We need 20,000 posts a year to hold two plates of a drone's body 23 mm apart, face to face; each drone has four.

From below, an M3 screw stands 8 mm out of the lower plate, and it also clamps an arm of the frame. From above, an M3 screw reaches in by 4.5 or 6 mm, depending on the corner. The body's side wall has lugs with slots 5.3 mm wide that slide down over the post, so nothing may stick out beyond that.

The upper plate carries a battery and a camera, which together press down with 41 N in a hard manoeuvre; assume that one post takes it all. The post lives outdoors and should weigh little.

A plain round post does the job, turned from 6061 aluminium bar and anodised against weather. It is 5 mm in diameter, so a 5.3 mm slot slides over it with 0.3 mm to spare, and there is no hexagon to catch.

One 2.5 mm hole goes right through and is tapped M3 for 10 mm from each end. That gives the 8 mm screw 2 mm of spare thread, so it tightens on the plate and not on the end of the thread. The upper screw, at most 6 mm deep, can't meet it.

The thinnest section is at the chamfered ends, 4.4 mm outside and 3 mm inside, or 8.1 mm². Under 41 N it carries 5 MPa, so the screws and the lugs set the diameter, not the load. Chamfers of 0.3 mm lead the lugs on.

The model, in OpenSCAD:

```openscad
// Short standoff.

$fn = 96;

BOTTOM_T = 3;
ARM_T = 6;
MIDDLE_T = 3;
BOTTOM_Z = 4;
ARM_Z = BOTTOM_Z + BOTTOM_T;
DECK_Z = ARM_Z + ARM_T;
MIDDLE_TOP = DECK_Z + MIDDLE_T;
TOP_Z = 39;
POST_D = 5;
POST_THREAD = 10;
POST_CORE = 2.5;
POST_CHAMFER = 0.3;
SHORT_POST = TOP_Z - MIDDLE_TOP;

module post(length) {
    r = POST_D / 2;
    c = POST_CHAMFER;
    end = [[POST_CORE / 2, POST_THREAD], [1.5, POST_THREAD], [1.5, 0], [r - c, 0], [r, c]];

    // A half section in radius and height, to revolve about Z.
    rotate_extrude()
        polygon(concat(end, [for (i = [len(end) - 1 : -1 : 0]) [end[i][0], length - end[i][1]]]));
}

post(SHORT_POST);
```
